The voltage knob of a sputter coater turns a variable transformer whose rotor can be live at 110 V, and this shaft links the two through an earthed steel panel. From the panel's front face, a metal coupling with a 6 mm bore reaches from 38 to 18 mm behind, where the transformer's own shaft ends at 28.5 mm and an M4 set screw bears at 23 mm; the knob's 6 mm bore ends 13 mm in front, with its M4 set screw at 10 mm on the opposite side. The 1.5 mm panel has a 9 mm hole that may sit 1.5 mm off centre, the knob turns through 300° with up to 1 N m, and 200 coaters are built a year.

A steel shaft would carry the rotor's voltage to the knob's set screw, close under the user's fingers. I turn this one from G10 glass-epoxy rod, which insulates and is stiff enough to turn a brush by hand. Between the coupling and the panel's rear, 16.5 mm of bare laminate keeps live metal from earth.

At 41 mm long, it starts 0.5 mm clear of the transformer's shaft and fills the knob's bore. The diameter is 5.96 mm, a sliding fit in both 6 mm bores. In the panel's hole it has 1.52 mm all round, so a shaft that runs true just clears a panel that sits at its limit.

Set screws would dig into a round laminate and slip, so each end has a flat about 0.5 mm deep, 10 mm long in the coupling and 8 mm in the knob, on opposite sides. Counted there as a 5.48 mm round, 1 N m gives 16 × 1,000/(π × 5.48³) = 31 MPa of shear, which I'd prove with a twist test.

The model, in CadQuery:

```python
"""Knob shaft. z = 0 is its end in the coupling, 28 mm behind the panel's front face; +z points to the knob."""

import cadquery as cq

SHAFT_D = 6
SHAFT_FLAT = 0.5
COUPLING_L = 20
KNOB_SHAFT_L = 41
KNOB_FLAT_L = 8
EDGE = 0.5

shaft = (
    cq.Workplane("XY")
    .circle((SHAFT_D - 0.04) / 2)
    .extrude(KNOB_SHAFT_L)
    .edges("%CIRCLE")
    .chamfer(EDGE)
)

# flats for the set screws
coupling_flat = (
    cq.Workplane("XY")
    .center(0, SHAFT_D / 2)
    .rect(SHAFT_D, 2 * SHAFT_FLAT)
    .extrude(COUPLING_L / 2)
)
knob_flat = (
    cq.Workplane("XY", origin=(0, 0, KNOB_SHAFT_L - KNOB_FLAT_L))
    .center(0, -SHAFT_D / 2)
    .rect(SHAFT_D, 2 * SHAFT_FLAT)
    .extrude(KNOB_FLAT_L)
)

result = shaft.cut(coupling_flat).cut(knob_flat)
```
